A swinging arm that carries a sweeper's side brush needs a bearing seat at its root. The arm is a 40 × 40 × 3 mm square steel tube and may be bored across for it. It swings 13° on a 16 mm pin between two cheeks 52.6 mm apart, 6 and 10 mm thick, with the tube midway.

Two bronze bushes are pressed in, one from each end: 20 mm outside, sleeves 14 mm long, flanges 2 mm thick that run against the cheeks. When the brush strikes a kerb, the pin's two ends are loaded with 6 kN each, in opposite directions. Water and grit are constant. With two arms in a machine, 600 are made a year.

A 3 mm tube wall alone would give the bushes far too little seat, so a sleeve goes right through the arm and is welded to both walls. S235 welds to the tube without care and turns easily from bar.

The length is 48 mm. With the two 2 mm flanges that makes 52, and leaves 0.3 mm a side between the cheeks. The sleeve stands 4 mm out of the tube at each side, which gives the fillet welds a shoulder.

The bore is turned to 19.7 mm, and reamed to 20 H7 from end to end once the sleeve is welded in; then the bushes are pressed in. The welds lie right over the bushes' seats and can draw so thin a sleeve in by a tenth or so, more than a press fit allows. Turned to 20 mm at once, it would miss that fit. Outside it is 24.9 mm, to slip into a 25 mm hole. That leaves a wall of 2.6 mm for welding and 2.45 mm after reaming, and cuts less of the 40 mm tube than a thicker sleeve would.

Between the cheeks' middles the kerb's couple is 6 kN × 61 mm = 366 N m. The two weld rings lie 40 mm apart and carry 9.1 kN each. Fillets with 3 mm legs suit the tube's wall and fit on the 4 mm shoulder; their throat is 2.1 mm and bears 56 MPa, which is little for S235. Chamfers at both ends lead in the bushes and the sleeve itself. Those of the bore are 0.55 mm, of which the reamer leaves 0.4 mm.

CAD program (FreeCAD, mm):

```python
"""Arm boss."""

import FreeCAD as App
import Part
from FreeCAD import Vector


def rims(shape, radius):
    """The circular edges of that radius."""
    return [e for e in shape.Edges
            if isinstance(e.Curve, Part.Circle) and abs(e.Curve.Radius - radius) < 1e-4]


# The bore is turned to 19.7, and reamed to 20 H7 once the sleeve is welded into the arm
boss = Part.makeCylinder(12.45, 48, Vector(0, 0, -24))
boss = boss.cut(Part.makeCylinder(9.85, 50, Vector(0, 0, -25)))
boss = boss.makeChamfer(0.55, rims(boss, 9.85))
boss = boss.makeChamfer(0.5, rims(boss, 12.45))

result = boss
Part.show(result)
```
